A three-storey sumo robot needs its middle floor, which ties the lower frame, the steel nose and the upper frame together. The datum is the point over the middle of the wheel axle, x ahead, y sideways.

1. Lower standoffs, M3: (24.5, ±41.5) and (-11.5, ±14.5).
2. Upper standoffs, M3: (32, ±41) and (-7.8, ±41). The front pair's screws also hold the nose's flange underneath.
3. An upright face plate, 2.8 mm thick, stands at x = 40, with M3 screws at y = ±39.7 and two tabs 8 mm wide at y = ±12.
4. Motor and battery leads pass within x = 2 to 16, y = ±10. Three 1.5 mm sensor leads pass at (21, ±34.4).
5. Tyres turn 4 mm below.
6. A hand may put 50 N on one rear upper standoff.
7. Pupils want spare fixing places.
8. Make 1,000 a year, cheaply, within 100 mm of width.

Every joint here is a hole or a slot in one plane, so a laser-cut acrylic plate does the job without tooling. It is 96 mm wide and runs from x = -11.5 to 47. The two rear lower standoffs sit right on its rear edge, so round ears of 3.6 mm radius carry the acrylic past their holes.

The rear upper standoffs decide the thickness, because they stand outside the lower ones. The weakest section runs through the slanted spare slots, where about 31 mm of acrylic remains, 14 mm from the load. At 2.8 mm that gives 50 x 14 / (31 x 2.8² / 6) = 17 MPa. The slots' square corners raise this locally, so the hand load needs a test.

The face plate's slots are 0.3 mm larger than its tabs each way. A 16 x 22 mm window passes the power leads, and a 6 x 3 mm slot on each side takes three sensor leads abreast. Two 4 mm holes are further spare places.

CAD program (CadQuery, mm):

```python
"""Middle deck."""

import cadquery as cq

RIGHT, LEFT = -1, 1
SIDES = (RIGHT, LEFT)
M3_HOLE = 3.2
ACRYLIC = 2.8
CUT_R = 0.5  # corners of the two wire slots
BODY_W, MIDDLE_FRONT, MIDDLE_REAR, TAIL_EAR_R = 96, 47, -11.5, 3.6
LOWER_POSTS = [(x, side * y) for x, y in ((24.5, 41.5), (MIDDLE_REAR, 14.5)) for side in SIDES]
WEDGE_POSTS = [(32, side * 41) for side in SIDES]
REAR_POSTS = [(-7.8, y) for _, y in WEDGE_POSTS]
UPPER_POSTS = WEDGE_POSTS + REAR_POSTS
SPARE_HOLE_D, SPARE_HOLE = 4, (-4.2, 32.3)
SLANT_SLOT, SLANT_SLOT_AT, SLANT_SLOT_STEP, SLANT = (6.4, 3.2), (1.8, 30.2), 8.8, 45
WIRE_SLOT, WIRE_SLOT_AT = (6, 3), (21, 34.4)
MIDDLE_WINDOW, MIDDLE_WINDOW_X = (16, 22), 9
WINDOW_R = 3
FACE_X = 40
T_SLOT_Y = 39.7
FACE_TAB_Y = 12
FACE_TAB_W = 8
TAB_PLAY = 0.3
FACE_SCREWS = [(FACE_X, side * T_SLOT_Y) for side in SIDES]


def both_sides(x, y):
    return [(x, side * y) for side in SIDES]


deck = (
    cq.Workplane("XY")
    .box(MIDDLE_FRONT - MIDDLE_REAR, BODY_W, ACRYLIC, centered=(False, True, False))
    .translate((MIDDLE_REAR, 0, 0))
)
ears = cq.Workplane("XY").pushPoints(LOWER_POSTS[2:]).circle(TAIL_EAR_R).extrude(ACRYLIC)
window = (
    cq.Workplane("XY")
    .center(MIDDLE_WINDOW_X, 0)
    .rect(*MIDDLE_WINDOW)
    .extrude(ACRYLIC)
    .edges("|Z")
    .fillet(WINDOW_R)
)
wire_slots = (
    cq.Workplane("XY")
    .pushPoints(both_sides(*WIRE_SLOT_AT))
    .rect(*WIRE_SLOT)
    .extrude(ACRYLIC)
    .edges("|Z")
    .fillet(CUT_R)
)
tab_slots = (
    cq.Workplane("XY")
    .pushPoints(both_sides(FACE_X, FACE_TAB_Y))
    .rect(ACRYLIC + TAB_PLAY, FACE_TAB_W + TAB_PLAY)
    .extrude(ACRYLIC)
)
deck = deck.union(ears).cut(window).cut(wire_slots).cut(tab_slots)

for side in SIDES:  # spare slots, on a slant
    slots = (
        cq.Workplane("XY", origin=(SLANT_SLOT_AT[0], side * SLANT_SLOT_AT[1], 0))
        .transformed(rotate=(0, 0, side * SLANT))
        .pushPoints([(0, 0), (SLANT_SLOT_STEP, 0)])
        .rect(*SLANT_SLOT)
        .extrude(ACRYLIC)
    )
    deck = deck.cut(slots)

result = (
    deck.faces(">Z")
    .workplane(origin=(0, 0, 0))
    .pushPoints(LOWER_POSTS + UPPER_POSTS + FACE_SCREWS)
    .hole(M3_HOLE)
    .pushPoints(both_sides(*SPARE_HOLE))
    .hole(SPARE_HOLE_D)
)
```
